A slim suction tip for a picking robot, for parts up to 10 g.

- It screws into an M5 port, 5.5 mm deep, in the end of a 7 mm plunger. Air is drawn up through the port.
- It must reach at least 20 mm below the port's face, into tray pockets, and stay slim near the tip.
- The smallest parts have a flat 3 mm across.
- Vacuum: 0.8 bar. The plunger gives way at about 3.4 to 6.5 N on touching a part.
- It is changed by hand, often for a stock suction cup.
- Indoors, 120 a year with the machines.

The 3 mm flat limits the tip's face, so I make it 2.5 mm across with a 1.5 mm bore. That bore draws 1.77 mm² x 0.08 N/mm² = 0.14 N, which holds 14 g at rest. A 10 g part leaves little for acceleration, so it has to be moved gently.

From the tip the needle widens to 5 mm, which keeps it slim in a pocket and stiff at the root. It reaches 22.5 mm below the port. A 1 mm head, 7 mm across like the plunger, seats on the port's face.

The tip is changed by hand, but a round, smooth head only 1 mm thick and a smooth taper give no grip to tighten or loosen the thread. So the needle has two flats for a 4 mm spanner right below the head, 4 mm across and 4 mm long; they leave 1 mm of wall beside the 2 mm hole.

The M5 spigot is 4.5 mm long, so it doesn't bottom in the port. I drill 2 mm from the threaded end for 12 mm and 1.5 mm from the tip. The wider part eases the airflow and shortens the fine hole. Stainless 303 turns well and resists wear at the tip; blackening dulls it.

CAD program (OpenSCAD, mm):

```openscad
// Nozzle, tip down; the port's face lies at z = -15.5.

$fn = 96;
eps = 0.01;

PLUNGER_D = 7;
PLUNGER_Z = -15.5;
NEEDLE = [5, 2.5];
NEEDLE_SEAT = 1;
NOZZLE_L = 38;
NEEDLE_BORE = 1.5;
NEEDLE_THREAD = 4.5;  // M5, as on a stock suction cup
NEEDLE_PASSAGE = [2, 12];
NEEDLE_FLATS = [4, 4];  // across and length, for a spanner right below the head
POINT = 0.3;  // height of a drill's point, in diameters

// A turned part, from [diameter, z] points.
module lathe(points) {
    rotate_extrude()
        polygon([for (p = points) [p[0] / 2, p[1]]]);
}

module drilled(d, depth) {
    lathe([[0, -depth - POINT * d], [d, -depth], [d, eps], [0, eps]]);
}

// A threaded spigot from its shoulder to its chamfered end, with a relief at the shoulder.
function stud(d, root, shoulder, end, relief) =
    let (way = sign(end - shoulder))
    [
        [root, shoulder],
        [root, shoulder + way * relief],
        [d, shoulder + way * relief],
        [d, end - way * (d - root) / 2],
        [root, end]
    ];

NEEDLE_TOP = PLUNGER_Z + NEEDLE_THREAD;
NOZZLE_FRONT = [
    [NEEDLE[1], -NOZZLE_L],
    [NEEDLE[0], PLUNGER_Z - NEEDLE_SEAT],
    [PLUNGER_D, PLUNGER_Z - NEEDLE_SEAT],
    [PLUNGER_D, PLUNGER_Z]
];
NOZZLE_SHANK = stud(5, 3.8, PLUNGER_Z, NEEDLE_TOP, 1.3);

module nozzle() {
    across = NEEDLE_FLATS[0];
    length = NEEDLE_FLATS[1];

    difference() {
        lathe(concat(
            [[NEEDLE_BORE, -NOZZLE_L]],
            NOZZLE_FRONT,
            NOZZLE_SHANK,
            [[NEEDLE_BORE, NEEDLE_TOP]]
        ));

        translate([0, 0, NEEDLE_TOP])
            drilled(NEEDLE_PASSAGE[0], NEEDLE_PASSAGE[1]);

        for (s = [-1, 1])
            translate([s * (across / 2 + 2), 0, PLUNGER_Z - NEEDLE_SEAT - length / 2])
                cube([4, PLUNGER_D, length], center = true);
    }
}

nozzle();
```
